The tank of a spraying drone hangs from threaded rods that pass crosswise through its hollow legs. Tightening a nut on such a rod would crush the leg, and this part prevents it.

1. The leg is a flat-oval aluminium tube, 64 mm wide in the rod's direction, with a 1.6 mm wall. It can be drilled to suit, up to 14 mm.
2. An M6 rod passes through on the same axis.
3. Tank brackets, with 6.2 mm holes in eyes of 20 mm diameter, must be held 6 mm clear of the leg on both sides.
4. Nuts are tightened by hand, to about 0.8 kN.
5. The rod carries up to 200 N across its axis.
6. Spray and washing water reach it.
7. Needed: 1,600 a year.

The clamping force needs a path from bracket to bracket that bypasses the thin leg. A tube right through the leg gives it: 64 + 2 × 6 = 76 mm long, so it stands 6 mm proud on each side.

The outside is 10 mm and the wall 1.5 mm. That leaves a 7 mm bore, in which the M6 rod slides freely. Even at its chamfered end, the ring of 28 mm² takes 0.8 kN at 29 MPa, and the bracket's eye covers it fully.

It is sawn from drawn 6061-T6 tube and faced to length on the lathe, because the length sets the brackets' spacing. A 0.4 mm chamfer at one end leads it through both of the leg's holes, where it is bonded. Anodising protects it from the spray.

The model, in FreeCAD:

```python
"""Cross sleeve. Bonded through a strut, so that the hand nuts clamp on it and not on the thin wall."""

import FreeCAD as App
import Part
from FreeCAD import Vector

STRUT_W = 64
CROSS_D = 10
CROSS_WALL = 1.5
BRACKET_GAP = 6
SLEEVE_BEVEL = 0.4
CROSS_L = STRUT_W + 2 * BRACKET_GAP
outside = CROSS_D
bore = CROSS_D - 2 * CROSS_WALL
length = CROSS_L

part = Part.makeCylinder(outside / 2, length)
top = [e for e in part.Edges if e.CenterOfMass.z > length - 0.01]
part = part.makeChamfer(SLEEVE_BEVEL, top)
part = part.cut(Part.makeCylinder(bore / 2, length))

result = part
Part.show(result)
```
